Small parts are glued in rows on a bar that turns about its own length. Make that bar.

Datum: mid-length, on the turning axis.

- End blocks face inward at ±186.5 mm. Each has a pocket 14 mm wide, open upward and inward, floor 6 mm below the axis, end wall at ±198 mm, inner corners R3.2.
- An M4 screw in each block presses in from one side at ±192.5 mm, at axis height. It must also keep the bar from lifting.
- The bar lifts out upward, the blocks staying put.
- Two M6 fixture screws 345 mm apart, adjustable ±7.5 mm across, heads not above the top.
- Row: 300 × 45 mm, up to 1 kg; sag under 0.05 mm.
- Bar and 25 mm tall parts must swing within 50 mm radius.
- Light to turn.
- 800 a year.

The top must hold a 45 mm row, so the bar is 50 mm wide, with its top 10 mm above the axis. With 25 mm parts the corner swings at √(25² + 35²) = 43 mm.

It is milled from 6061. A pocket from below leaves a 7 mm top and 6 mm walls, about 0.56 kg against nearly 1 kg for a solid bar. The second moment is about 14,400 mm⁴, so 1 kg at mid-span sags 9.81 × 385³ / (48 × 69,000 × 14,400) = 0.012 mm.

At each end a 13.9 mm tenon drops into the block's pocket and lies on its floor. Its bottom edges are bevelled to find the way in, its tip is rounded to clear the pocket's corners, and its root has a 4.2 mm radius. The clamp screw enters a 2 mm deep dimple, which stops the bar from lifting when it is upside down.

The fixture slots are counterbored 6 mm, the height of an M6 head.

CAD program (OpenSCAD, mm):

```openscad
// Bar.

$fn = 96;

CLEARANCE = 6.6;  // M6
COUNTERBORE = 11;
BAR_L = 364;
BAR_W = 50;
BAR_H = 20;
BAR_SLOT_X = 172.5;
FRAME_L = 435;
END_L = 31;
TENON_W = 14;
TENON_L = 11;
TENON_LOW = -6;
TENON_R = 3;
TENON_LEAD = 1.5;
TENON_HALF = TENON_W / 2 - 0.05;
NECK_R = 4.2;
DIMPLE_D = 4.2;  // the clamp screw's tip enters the dimple
DIMPLE_L = 2;
SIDE_SCREW_X = 25;

TENON_ROOT = BAR_L / 2 + NECK_R;
TENON_TIP = FRAME_L / 2 - END_L + TENON_L;
BEVEL_Y = TENON_HALF + 0.3;  // the line of the bevel's cutter, whose tip runs beside the tenon
BEVEL_DEPTH = TENON_LEAD + 0.3;

eps = 0.01;

function arc(centre, r, from, to, steps = 24) =
    [for (i = [0:steps]) let (a = from + (to - from) * i / steps) centre + r * [cos(a), sin(a)]];

module rounded_rectangle(length, width, radius) {
    offset(r = radius)
        square([length - 2 * radius, width - 2 * radius], center = true);
}

// A slot along y.
module slot(length, width) {
    hull()
        for (way = [-1, 1])
            translate([0, way * (length - width) / 2])
                circle(d = width);
}

// The tenon on the +x end, with its neck flaring into the bar.
module tenon_outline() {
    half = concat(
        [[BAR_L / 2 - 1, TENON_HALF + NECK_R]],
        arc([TENON_ROOT, TENON_HALF + NECK_R], NECK_R, 180, 270),
        arc([TENON_TIP - TENON_R, TENON_HALF - TENON_R], TENON_R, 90, 0)
    );
    polygon(concat(half, [for (i = [len(half) - 1:-1:0]) [half[i][0], -half[i][1]]]));
}

// Bevels the tenon's lower edge, with a conical end at the neck.
module bevel() {
    hull()
        for (x = [TENON_ROOT, TENON_TIP + 1])
            translate([x, 0, TENON_LOW - eps])
                cylinder(r1 = BEVEL_DEPTH + eps, r2 = 0, h = BEVEL_DEPTH + eps);
}

module tenon() {
    difference() {
        translate([0, 0, TENON_LOW])
            linear_extrude(BAR_H / 2 - TENON_LOW)
                tenon_outline();
        for (y = [-BEVEL_Y, BEVEL_Y])
            translate([0, y, 0])
                bevel();
    }
}

// Let into its end blocks from above.
module bar() {
    difference() {
        union() {
            translate([0, 0, -BAR_H / 2])
                linear_extrude(BAR_H)
                    rounded_rectangle(BAR_L, BAR_W, 1.5);
            for (side = [0, 1])
                mirror([side, 0, 0])
                    tenon();
        }
        for (way = [-1, 1]) {
            translate([way * (FRAME_L / 2 - SIDE_SCREW_X), -TENON_HALF + DIMPLE_L, 0])
                rotate([90, 0, 0])
                    cylinder(d = DIMPLE_D, h = DIMPLE_L + 1);
            translate([way * BAR_SLOT_X, 0, BAR_H / 2 - 6])
                linear_extrude(6 + eps)
                    slot(26, COUNTERBORE);
            translate([way * BAR_SLOT_X, 0, -BAR_H / 2 - eps])
                linear_extrude(BAR_H + 2 * eps)
                    slot(21.6, CLEARANCE);
        }
        translate([0, 0, -BAR_H / 2 - eps])
            linear_extrude(BAR_H - 7 + eps)
                rounded_rectangle(BAR_L - 50, BAR_W - 12, 8);
    }
}

bar();
```
